A micro servo's electronics need closing in from below, and its motor must not drop. Heights are from the outer bottom face, x from its centre toward the output, in mm.

- The case above ends at z 6.3, outline 20.06 x 8.46. It has dowels 0.95 x 1.2 long at (-8.8, 2.95) and (8.8, -2.95).
- Screws of 1 at (-8.8, -2.95) and (8.8, 2.95) clamp the stack. Heads 1.8 across and 0.65 high seat at z 0.8 and may not project.
- Motor: 6 diameter, axis x -6.15, rear end z 1.3.
- Circuit board: 6 wide, x -3 to 8.8, both corners at +x cut off by 1.7 x 1.7, underside z 2.4, parts beneath it. Support legs on top of it span 6.2.
- Three 0.8 wires side by side leave at +x on the z 6.3 joint; a pull on them may not reach the solder.
- Tray opening: 20.5 x 8.9. Yearly need: 300,000.

I make this a shallow ABS tray, injection moulded and parted on its rim. Floor and sides are 1.05, with half a degree of draft. Two shallow recesses in the bottom leave 0.95 of floor, and room for the motor thins the end wall beside it to 0.78. The corner holes leave 0.66 of end wall outside them, and the lead-in leaves 0.75 at the rim.

All four corners are notched 0.8 deep, so the 0.65 screw heads stay 0.15 inside the bottom face. The floor steps up over each notch to keep its thickness. At the motor's end, room for the motor cuts into both steps and their posts and leaves 0.35 at the narrowest. Between hole and motor this thin strip is only about 1 wide, but it runs up the whole post, some 5 high. It has to fill from the thicker walls beside it, and the first shots must show that it does. Posts carry 1.05 holes through all four corners: two pass screws and two take the dowels, with 0.05 a side.

A ring under the motor stops 0.15 short of it. It catches a motor that comes loose but can't push on one that sits properly. Four small ledges back the board's edges with 0.1 of play and leave the middle free for its parts. The rim has a wide lead-in for board and legs.

The wire notch, shared with the case above, is 0.65 high for 0.8 wires. That squeeze holds the lead.

CAD program (CadQuery, mm):

```python
"""Bottom cover."""

from math import radians, tan
import cadquery as cq

LENGTH, WIDTH, CORNER_R = 20.2, 8.6, 0.8  # at the upper seam, where the case is widest
DRAFT = 0.5
WALL = 1.05  # of floor and sides, the least that ABS fills here as a whole wall; recesses, holes, lead-in and the motor's room thin it in places
LOWER_SEAM, UPPER_SEAM = 6.3, 14.5
DECK = 1.2
MARK_D, MARK_DEPTH, GATE_MARK_X = 2, 0.1, -2.7  # round dimple in the bottom, at the gate
SCREW_PITCH = (17.6, 5.9)  # all four corners are cored, two for screws and two for dowels; set in for a wall that fills
SCREW_HOLE = 1.05
POST_R = 1
NOTCH_DEPTH, NOTCH_R = 0.8, 1
RING_D, RING_WALL, RING_GROOVE = 4.2, 0.6, 0.1
FIT = 0.05  # play a side where the case pieces locate each other
RIM_LEAD_IN = 0.3
MOTOR_X = -6.15
MOTOR_D = 6
MOTOR_L = 12
MOTOR_END_PLAY = 0.15
BOARD_W = 6
BOARD_Z = 2.4
LEDGE, LEDGE_X, LEDGE_PLAY = 0.35, (1.5, 5.2), 0.1  # in the bottom cover, under the board
LEAD_D = 0.8
LEAD_PINCH = 0.15  # squeeze of the lead's insulation, which relieves the solder joints
DECK_UNDER = UPPER_SEAM - DECK
MOTOR_Z = DECK_UNDER - MOTOR_L
MOTOR_BACKING_Z = MOTOR_Z - MOTOR_END_PLAY


def level(z, down=False):
    """A sketch plane at height z, looking up or down."""
    return cq.Plane(origin=(0, 0, z), xDir=(1, 0, 0), normal=(0, 0, -1 if down else 1))


def lean(height):
    return abs(height) * tan(radians(DRAFT))


def case_outline(z, inset=0):
    """The case's outline at height z: it leans in from the upper seam, both ways."""
    inset += lean(z - UPPER_SEAM)
    return (
        cq.Sketch()
        .rect(LENGTH - 2 * inset, WIDTH - 2 * inset)
        .vertices()
        .fillet(max(CORNER_R - inset, 0.1))
    )


def corner_posts(radius):
    """The four corners, filled out to a radius round their screw holes."""
    return (
        cq.Sketch()
        .rarray(LENGTH, WIDTH, 2, 2)
        .rect(LENGTH - SCREW_PITCH[0] + 2 * radius, WIDTH - SCREW_PITCH[1] + 2 * radius)
        .reset()
        .vertices()
        .fillet(radius)
    )


def drafted(outline, start, end):
    """An outline extruded from one height to another, narrowing by the mould's draft."""
    plane = level(start, down=end < start)
    return cq.Workplane(plane).placeSketch(outline).extrude(abs(end - start), taper=DRAFT)


def lead_notch():
    """Half in the middle case, where the lead is laid, and half in the bottom cover, which pinches it."""
    outline = (
        cq.Sketch()
        .rect(3 * LEAD_D + 2 * LEAD_PINCH, LEAD_D - LEAD_PINCH)
        .vertices()
        .fillet(0.2)
    )
    return (
        cq.Workplane("YZ", origin=(LENGTH / 2, 0, LOWER_SEAM))
        .placeSketch(outline)
        .extrude(-2 * WALL)
    )


room = drafted(case_outline(LOWER_SEAM, WALL), LOWER_SEAM, WALL)
# Lead-in for the board and the legs
rim_inset = WALL - RIM_LEAD_IN + lean(UPPER_SEAM - LOWER_SEAM)
foot_inset = WALL + RIM_LEAD_IN + lean(UPPER_SEAM - LOWER_SEAM)
room = room.union(
    cq.Workplane(level(LOWER_SEAM - 2 * RIM_LEAD_IN))
    .rect(LENGTH - 2 * foot_inset, WIDTH - 2 * foot_inset)
    .workplane(offset=2 * RIM_LEAD_IN)
    .rect(LENGTH - 2 * rim_inset, WIDTH - 2 * rim_inset)
    .loft()
)
# Posts round the screws, and their feet over the corner notches
room = room.cut(drafted(corner_posts(POST_R + lean(LOWER_SEAM - WALL)), WALL, LOWER_SEAM))
room = room.cut(
    cq.Workplane(level(WALL)).placeSketch(corner_posts(NOTCH_R + WALL)).extrude(NOTCH_DEPTH)
)
# Room for the motor, and the ring that backs it
room = room.union(
    cq.Workplane(
        obj=cq.Solid.makeCone(
            MOTOR_D / 2 + FIT,
            MOTOR_D / 2 + FIT + lean(LOWER_SEAM - MOTOR_BACKING_Z),
            LOWER_SEAM - MOTOR_BACKING_Z,
            cq.Vector(MOTOR_X, 0, MOTOR_BACKING_Z),
        )
    )
)
room = room.cut(
    cq.Workplane(level(WALL))
    .center(MOTOR_X, 0)
    .circle(RING_D / 2)
    .circle(RING_D / 2 - RING_WALL)
    .extrude(MOTOR_BACKING_Z - WALL)
)
# Ledges that back the board
ledge_y = (BOARD_W - 2 * LEDGE + WALL) / 2
ledges = cq.Sketch().push([(x, y) for x in LEDGE_X for y in (-ledge_y, ledge_y)]).rect(WALL, WALL)
room = room.cut(drafted(ledges, WALL, BOARD_Z - LEDGE_PLAY))

cover = drafted(case_outline(LOWER_SEAM), LOWER_SEAM, 0)
# Corner notches for the screw heads
cover = cover.cut(cq.Workplane("XY").placeSketch(corner_posts(NOTCH_R)).extrude(NOTCH_DEPTH))
cover = cover.cut(room)
cover = cover.cut(
    cq.Workplane(level(NOTCH_DEPTH))
    .rarray(*SCREW_PITCH, 2, 2)
    .circle(SCREW_HOLE / 2)
    .extrude(LOWER_SEAM - NOTCH_DEPTH)
)
# Round recess under the motor, and the dimple round the gate
for x, d, depth in ((MOTOR_X, RING_D, RING_GROOVE), (GATE_MARK_X, MARK_D, MARK_DEPTH)):
    cover = cover.cut(
        cq.Workplane(obj=cq.Solid.makeCone(d / 2, d / 2 - depth, depth, cq.Vector(x, 0, 0)))
    )
cover = cover.cut(lead_notch())

result = cover
```
